- The first length of waveguide in a 2.45 GHz, 6 kW system: the magnetron's antenna radiates into it, and the power leaves at one end.
- Bore: WR340, 86.36 × 43.18 mm, broad walls level.
- Datum: the inner face of the plate that closes the left end. The open end is at 150 mm and meets a bolted WR340 flange joint, which carries the whole assembly.
- The magnetron, 4.3 kg, hangs below on a 10 mm seat plate joined to the tube's underside. Its axis is at 35 mm. Its neck, 30 mm in diameter, rises 7 mm above the guide's floor, and the antenna's tip reaches 25 mm above it.
- Inside a dry, fan-cooled housing.
- Make 20 a year.

WR340 guide is sold as extruded aluminium tube, but its usual wall is 2.03 mm and this one's is 5 mm. In the thinner tube, on the same 10 mm seat plate, the magnetron's neck would rise 3 mm too high. So I saw a little over 150 mm off a 100 × 60 mm aluminium bar, cut the bore by wire from a drilled start hole, mill the outside and one hole, braze on the end plate, flange and seat plate, and then face the end. Facing comes last because brazing can pull the end out of true, and the flange joint has to close all round.

The hole is 36 mm, in the lower broad wall only, centred 35 mm from the closed end. It clears the magnetron's 30 mm neck by 3 mm all round.

The wall is 5 mm, and the magnetron hardly loads it. Its 42 N acts 115 mm from the flange's face, which gives 4.9 N m. On a section modulus of about 23 100 mm³ that is 0.2 MPa, so it does not matter that brazing softens the alloy.

The part in OpenSCAD (millimetres):

```openscad
// Launcher tube. It stands on its closed end, z = 0; the lower broad wall faces -y.

$fn = 96;

WR340 = [86.36, 43.18];
TUBE_340 = [96.36, 53.18, 5];
HEAD_X = [-514, -282];
HEAD_WALL = 8;
LAUNCHER_L = 150;
MAGNETRON_X = -405;
LAUNCHER_X = HEAD_X[1] - HEAD_WALL - LAUNCHER_L;
eps = 0.01;

// outside is [width, height, corner radius], bore is [width, height]
module guide_tube(outside, bore, length) {
    r = outside[2];
    difference() {
        linear_extrude(length)
            offset(r = r)
                square([outside[0] - 2 * r, outside[1] - 2 * r], center = true);
        translate([0, 0, -eps])
            linear_extrude(length + 2 * eps)
                square(bore, center = true);
    }
}

difference() {
    guide_tube(TUBE_340, WR340, LAUNCHER_L);
    translate([0, 0, MAGNETRON_X - LAUNCHER_X])
        rotate([90, 0, 0])
            cylinder(d = 36, h = TUBE_340[1]);
}
```
